We need the live conductor for the lowest level of a rail terminal block. It joins two screw clamps whose axes are 72 mm apart; measure everything from the left axis.

The conductor lies in a plastic channel 4.45 mm deep, which will be cut to suit your thickness. The channel is not straight. Its centreline leaves the base height at 18.1 mm, climbs at 60 degrees to run 5.4 mm higher, and is back at base height at 38.1 mm. Both ends must lie in one plane.

At each axis a steel loop, 2.85 mm wide inside and 5.4 mm long, surrounds the conductor. A screw presses on top with 1,000 N, and the loop pulls a wire up against the underside. There is room for 4 mm beyond each axis. A bridge pin needs an opening 2.4 mm long and 1.3 mm wide, centred at 6.4 mm.

It carries 24 A in a dry cabinet. Quantity: 1,000,000 a year.

The path has to climb and come back without a joint, so this is one strip with four bends. I stamp it from hard CuCr1Zr, 1.52 mm thick and 4.3 mm wide, and tin it. The inside bend radius is 1.5 mm, about one thickness, which is kind to hard strip.

The detour adds about 5 mm of conductor. With 77 mm between the screws, R = 0.022 x 0.077/6.5 = 0.26 milliohm, or 0.15 W at 24 A, so no wider section is needed.

The ends narrow to 2.7 mm to pass through the 2.85 mm loops. The narrowing starts 3.1 mm inboard of each axis, 0.4 mm clear of the loop, and the tip stops 3.7 mm beyond the axis. Shallow V-grooves across the underside grip the wire. The pin opening leaves 1.5 mm on each side, enough for a sound punch and web.

CAD program (CadQuery, mm):

```python
"""Bottom bar. Its origin is midway between the screws, on the underside; the left axis is at x = -36."""

from math import radians, tan
import cadquery as cq

SCREW_X = 36
CORNER = 0.3
BAR_T, BAR_W, BAR_BEND = 1.52, 4.3, 1.5
TONGUE_W, TONGUE_OUT, TONGUE_IN = 2.7, 3.7, 3.1  # its tip and its root, from the screw
BRIDGE, WINDOW = 6.4, (2.4, 1.3)  # centre of the bridge pin's opening, inboard of the left screw
HUMP_X, HUMP_H, HUMP_ANGLE = (-17.9, 2.1), 5.4, 60
TOOTH_PITCH, TOOTH_H, BAR_GROOVES = 0.8, 0.15, 6  # the steel loop's floor has ribs at the same pitch, which face the lands between these grooves


def bar_side():
    """Outline (x, z) of a bar as seen from the side, with sharp bends."""
    end = SCREW_X + TONGUE_OUT
    run = HUMP_H / tan(radians(HUMP_ANGLE))
    miter = BAR_T / 2 * tan(radians(HUMP_ANGLE / 2))
    left, right = HUMP_X
    lower = [
        (-end, 0),
        (left + miter, 0),
        (left + run + miter, HUMP_H),
        (right - run - miter, HUMP_H),
        (right - miter, 0),
        (end, 0),
    ]
    upper = [
        (end, BAR_T),
        (right + miter, BAR_T),
        (right - run + miter, HUMP_H + BAR_T),
        (left + run - miter, HUMP_H + BAR_T),
        (left - miter, BAR_T),
        (-end, BAR_T),
    ]
    return lower + upper


def serration(count, width):
    """V-shaped teeth across the wire, half above and half below z = 0."""
    return (
        cq.Workplane("XZ")
        .rarray(TOOTH_PITCH, 1, count, 1)
        .polygon(4, 2 * TOOTH_H)
        .extrude(width / 2, both=True)
    )


def bar_plan(left, right):
    """Half the outline (x, y) of a bar between two screws."""
    end = [(TONGUE_OUT, TONGUE_W / 2), (-TONGUE_IN, TONGUE_W / 2), (-TONGUE_IN, BAR_W / 2)]
    return [(left - u, y) for u, y in end] + [(right + u, y) for u, y in end[::-1]]


half, grooves = bar_plan(-SCREW_X, SCREW_X), serration(BAR_GROOVES, BAR_W)

# bent strip: inner bends first, then the outer ones
bar = cq.Workplane("XZ").polyline(bar_side()).close().extrude(BAR_W, both=True)
bar = (
    bar.edges("|Y")
    .filter(lambda e: abs(e.Center().x) < SCREW_X and 0.1 < e.Center().z < HUMP_H + BAR_T - 0.1)
    .fillet(BAR_BEND)
)
bar = (
    bar.edges("|Y")
    .edges("<Z or >Z")
    .filter(lambda e: abs(e.Center().x) < SCREW_X)
    .fillet(BAR_BEND + BAR_T)
)

# outline from above, with the window
plan = (
    cq.Workplane("XY")
    .polyline(half + [(x, -y) for x, y in half[::-1]])
    .close()
    .extrude(2 * HUMP_H, both=True)
    .edges("|Z")
    .fillet(CORNER)
)
window = (
    cq.Workplane("XY")
    .center(-SCREW_X + BRIDGE, 0)
    .slot2D(*WINDOW)
    .extrude(3 * HUMP_H, both=True)
)
bar = bar.intersect(plan.cut(window))

for x in (-SCREW_X, SCREW_X):
    bar = bar.cut(grooves.translate((x, 0, 0)))

result = bar
```
